- Clamps a tinted polycarbonate pane over the service hatch in a robot's deck.
- The pane is 220 x 200 x 1.5 mm, with corners of 8 mm radius.
- The deck's opening below it is 176 x 160 mm, with corners of 20 mm radius, on the same centre.
- M4 button-head screws, heads 7.6 mm across, at ±100 and ±90 mm from the centre. They pass through your part and the pane into nuts in the deck.
- One should still see through the pane.
- The pane must not crack at its screws, nor lift between them.
- Full sun and rain, -10 to 50 °C; opened a few times a year.
- Make 300 a year.

Screw heads that bear straight on polycarbonate start cracks, and four screws alone would let the pane bow between them. A metal frame on top cures both: it spreads each screw's force and holds the pane down all round.

It has the pane's own outline, 220 x 200 mm with 8 mm corners, so the edges finish flush. The opening is 172 x 156 mm, 2 mm inside the deck's on every side, so the rim hides the deck's cut edge. Those innermost 2 mm have no deck below them, nor do up to 11 mm at the corners, which are rounder than the deck's; the rest of the rim presses the pane against solid deck. The opening's corners have a 40 mm radius, which leaves over 30 mm of metal between each screw hole and the opening, where the clamping force enters.

A flat piece like this is only laser-cut: 1.5 mm 5052, powder coated for the weather. The holes are 4.5 mm.

CAD program (FreeCAD, mm):

```python
"""Hatch frame."""

import FreeCAD as App
import Part
from FreeCAD import Vector

HATCH_W = 220
HATCH_L = 200
HATCH_T = 1.5
HATCH_SCREWS = [(a * (HATCH_W / 2 - 10), b * (HATCH_L / 2 - 10)) for a in (-1, 1) for b in (-1, 1)]
CLEAR = {3: 3.4, 4: 4.5, 5: 5.5, 6: 6.6}


def window(a0, a1, b0, b1, radius):
    """A plate of the hatch's thickness with rounded corners."""
    plate = Part.makeBox(a1 - a0, b1 - b0, HATCH_T, Vector(a0, b0, 0))
    upright = [e for e in plate.Edges if e.BoundBox.ZLength > HATCH_T / 2]
    return plate.makeFillet(radius, upright)


frame = window(-HATCH_W / 2, HATCH_W / 2, -HATCH_L / 2, HATCH_L / 2, 8)
frame = frame.cut(window(-HATCH_W / 2 + 24, HATCH_W / 2 - 24, -HATCH_L / 2 + 22, HATCH_L / 2 - 22, 40))
for x, y in HATCH_SCREWS:
    frame = frame.cut(Part.makeCylinder(CLEAR[4] / 2, HATCH_T, Vector(x, y, 0)))

result = frame
Part.show(result)
```
